A mobile lab robot has a sheet bumper at each end. Its lower edge is tied back to the welded steel chassis at two points, and this part is the chassis side of one such point.
- Chassis: a vertical steel face. At one end of the robot only a 10 mm wide plate edge is there to hold on to, centred on the part; at the other end the face is wide, but on one side it ends 5 mm beyond the screw's axis.
- Bumper: a 5 mm steel tongue, 24 mm wide, lies against the part's underside. An M8 x 16 screw comes up through it, 15 mm out from the chassis face.
- A scanner looks out through a slot that begins 21 mm above the tongue's top. Stay below it.
- Load: a kick or trolley, 500 N up or down at the screw.
- Indoors.
- 40 a year.

The screw passes 5 mm of tongue and leaves 11 mm, so a 10 mm plate gives it a full thread of 1.25 diameters without a nut. The same 10 mm stays well below the scanner's slot.

I make it a 30 mm square of S235, which welds to the chassis. The hole sits in the middle, so its axis is 15 mm from the chassis face and the piece cannot be welded on the wrong way round. The corners have a 2 mm radius.

The narrow plate edge is the worse seat. There 500 N × 15 mm = 7.5 N m bends a root 10 mm wide and 10 mm high: 7,500/167 = 45 MPa, low for this steel. Laser cutting needs no tool for so plain a piece, and the thread is cut in a drill jig.

CAD program (FreeCAD, mm):

```python
"""Bumper lug."""

import FreeCAD as App
import Part
from FreeCAD import Vector

PLATE = 10  # chassis plates
LUG_SIZE = 30

plate = Part.makeBox(LUG_SIZE, LUG_SIZE, PLATE, Vector(-LUG_SIZE / 2, -LUG_SIZE / 2, 0))
corners = [e for e in plate.Edges if abs(e.CenterOfMass.z - PLATE / 2) < 0.01]
plate = plate.makeFillet(2, corners)

hole = Part.makeCylinder(8 / 2, PLATE + 2, Vector(0, 0, -1))
result = plate.cut(hole)
Part.show(result)
```
